Carriage that grips a disposable syringe's piston in a hand dispenser. Heights are from a 2 mm cross pin; the syringe's axis is 8.5 mm behind the pin.
- Piston: head 6.5 mm across, neck 5 mm across and 1.6 high, centred 14 below. It enters from the front, freely.
- Clamp lever, on the same pin: cheeks 10.6 mm apart inside. Its fork, 9 mm inside, closes round the grip from the front, down to 18.5 below. Holes of 1.6 mm in its cheeks, 1.9 behind the pin and 5 above, are for a click.
- Rack: tongue 4 mm wide, from 4 below to 0.7 above, reaching 7 behind the pin; up to 3 behind it, the rack runs on upwards.
- Guides: two rails, 55° either side of the rear, 9.8 mm from the syringe's axis.
- Upper stop: a ledge 65.5 above, to be met after 49.4 of travel.
- Friction shoe: 2.6 mm across and 6 long, on a 2.5 mm spring 7 long, 13 above, pressing rearward on a wall 10.5 mm behind the syringe's axis.
- 30 N down, 25 N up; 20,000 a year.

The grip must be open for loading and tight in use, so I mould two springy jaws in one piece with the carriage, in PA6, and let the lever's fork close them. They stand 6.7 mm apart, 0.2 mm more than the head. Each is 1.05 mm thick and 11.5 mm long; the fork bears on it 8.9 mm from its root, and closing it there by 0.5 mm strains it 1.5 × 1.05 × 0.5/8.9² = 1.0%, which PA6 bears again and again.

Inside, a lead-in and a V centre the piston, and ribs 1.4 mm high enter its neck to push and pull. Outside, ramps receive the fork.

A half disc of 9.7 mm radius runs on the rails with 0.1 mm of play. A post ends 16.1 mm above the pin, so it meets the ledge after exactly 49.4 mm. A boss on it holds the shoe and its spring.

The mortise takes the rack's tongue, and the pin is pressed in with 0.04 mm. Two spring fingers, 1.4 mm thick, carry pips for the lever's click.

CAD program (CadQuery, mm):

```python
"""Piston holder. On the syringe's axis, front to -X, heights from the lever's pin; only LEDGE_Z, PIN_Z and SHOE_Z are from the dispenser's foot."""

from math import radians, tan
import cadquery as cq

DRAFT = 0.5
LEAN = tan(radians(DRAFT))
GUIDE = 0.1  # play a side on the guides that meter the dose
PIN_PRESS = 0.04
PIN_D = 2
PITCH = 1
TEETH = 49
RESERVE = 0.4  # travel left after the last dose, so that the lower stop never cuts that dose short
FILL = TEETH * PITCH + RESERVE
HEAD_D = 6.5
NECK_D = 5
NECK_H = 1.6
LEDGE_Z = 98
LOWER_R = 10
RAIL_X = -14.7
RAIL_R = 9.8
RACK_BACK = RAIL_X + GUIDE / 2
SPINE_HALF = 2
POCKET_D = 2.8
PIN_X = -8.5
PIN_Z = 32.5
HOLDER_R, HOLDER_HALF, HOLDER_TOP, ROOF, TONGUE_Z, TONGUE_TOP = RAIL_R - GUIDE, 5.1, 2.6, -6.5, -4, 0.8  # heights from the pin
JAW_T, JAW_W, JAW_GAP, JAW_END, JAW_H, RIB_GAP, RIB_Z = 1.05, 9, HEAD_D + 0.2, -18, 5.2, NECK_D + 0.7, -14
JAW_CLOSE = 0.5  # a side, by which the fork shuts the empty jaws; on a piston, its prongs spring by what is left of it
BRIDGE_X = 0.7
PRONG_GAP = 4.5
PIP_X, PIP_Z, PIP_R, PIP_H, CLICK_T = 1.9, 5, 1.3, 0.55, 1.4  # the lever's click, from its pin
SHOE_Z, SHOE_L = 45.5, 6  # above the rack's lowest bearing, so that it lays the rack flat on the rails
SHOE_X = LOWER_R + (LEDGE_Z - SHOE_Z) * LEAN - SHOE_L
SHOE_SPRING = (0.3, 2.5, 10, 11, 7)


def up(z):
    return cq.Workplane("XY", origin=(0, 0, z))


def rearward(x):
    return cq.Workplane("YZ", origin=(x, 0, 0))


def forward(x):
    return cq.Workplane(cq.Plane(origin=(x, 0, 0), xDir=(0, -1, 0), normal=(-1, 0, 0)))


def span(plane, x0, x1, y0, y1):
    """A rectangle by its limits."""
    return plane.moveTo((x0 + x1) / 2, (y0 + y1) / 2).rect(x1 - x0, y1 - y0)


inner, half, pad = JAW_GAP / 2, JAW_W / 2, PRONG_GAP - (PIN_X + BRIDGE_X) * LEAN + JAW_CLOSE

# Clevis with the mortise for the rack's tongue
holder = (
    span(cq.Workplane("XZ"), PIN_X + BRIDGE_X, 0, ROOF, HOLDER_TOP)
    .extrude(HOLDER_HALF, both=True)
    .union(cq.Workplane("XZ").moveTo(PIN_X, 0).circle(3.4).extrude(HOLDER_HALF, both=True))
    .intersect(span(forward(0), -HOLDER_HALF, HOLDER_HALF, ROOF, HOLDER_TOP).extrude(-RACK_BACK, taper=DRAFT))
)
for top, floor in ((TONGUE_TOP + 0.05, -1.25), (HOLDER_TOP + 1, PIN_X + 3.2)):
    holder = holder.cut(
        span(rearward(RACK_BACK), -SPINE_HALF - 0.1, SPINE_HALF + 0.1, TONGUE_Z - 0.12, top)
        .extrude(floor - RACK_BACK, taper=DRAFT)
    )
holder = holder.cut(
    cq.Workplane("XZ").moveTo(PIN_X, 0).circle((PIN_D - PIN_PRESS) / 2).extrude(HOLDER_HALF + 1, both=True)
)

# Half disc that runs on the rails, a ribbed post that ends the fill on the ledge, and the friction shoe's boss
boss_z, boss_r = SHOE_Z - PIN_Z, POCKET_D / 2 + 1.3
post = (
    span(rearward(0), -LOWER_R, LOWER_R, ROOF, TONGUE_Z)
    .extrude(LOWER_R, taper=DRAFT)
    .union(
        span(rearward(0), -HOLDER_HALF, HOLDER_HALF, ROOF + 1, LEDGE_Z - FILL - PIN_Z).extrude(2, taper=DRAFT)
    )
    .union(span(rearward(0), -1, 1, ROOF + 1, boss_z).extrude(7, taper=DRAFT))
    .union(rearward(0).moveTo(0, boss_z).circle(boss_r).extrude(LOWER_R, taper=DRAFT))
    .union(
        forward(0).moveTo(0, boss_z).circle(boss_r).extrude(SHOE_SPRING[-1] - SHOE_X + 1.2, taper=DRAFT)
    )
    .intersect(cq.Workplane("XY").cylinder(40, HOLDER_R))
)
pocket = cq.Solid.makeCone(
    POCKET_D / 2 - 0.08,
    POCKET_D / 2 + 0.12,
    2 * LOWER_R,
    cq.Vector(SHOE_X - SHOE_SPRING[-1], 0, boss_z),
    cq.Vector(1, 0, 0),
)
holder = holder.union(post).cut(cq.Workplane(obj=pocket))

# Two springy jaws, moulded open. Inside: a lead-in, a V that centres the piston and a rib for its neck; outside: a ramp for the fork
outer = inner + JAW_T
jaw = (
    up(JAW_END)
    .polyline([
        (-half, inner + 0.5), (-3, inner + 0.03), (half, inner - 0.04),
        (half, outer - 0.04), (0, outer), (-half, outer - 0.04),
    ])
    .close()
    .extrude(ROOF - JAW_END + 1)
)
ramp = (
    up(JAW_END)
    .polyline([(-half, outer - 0.04), (half, outer - 0.04), (half, pad - 0.3), (0, pad)])
    .close()
    .extrude(JAW_H / 2)
)
vee = (
    up(JAW_END)
    .polyline([(1.3, inner + 0.05), (3.2, 1.5), (half, 1.45), (half, inner)])
    .close()
    .extrude(JAW_H)
)
rib = (
    up(RIB_Z)
    .polyline([
        (-3.5, inner + 0.3), (-1.6, RIB_GAP / 2), (1.2, RIB_GAP / 2 - 0.03),
        (2.5, 1.55), (3.2, 1.5), (3.2, inner + 0.3),
    ])
    .close()
    .extrude(NECK_H / 2 - 0.1, both=True)
)

# Two spring fingers, whose pips click the lever shut and open
finger = span(
    forward(0), -HOLDER_HALF, CLICK_T - HOLDER_HALF, PIP_Z - PIP_R - 0.1, PIP_Z + PIP_R + 0.1
).extrude(PIP_R + 0.2 - PIN_X - PIP_X, taper=DRAFT)
pip = cq.Solid.makeCone(
    PIP_R,
    0.15,
    PIP_H + 0.07,
    cq.Vector(PIN_X + PIP_X, HOLDER_HALF - 0.07, PIP_Z),
    cq.Vector(0, 1, 0),
)

side = jaw.union(ramp).union(vee).union(rib).union(finger).union(cq.Workplane(obj=pip))
result = holder.union(side).union(side.mirror("XZ"))
```
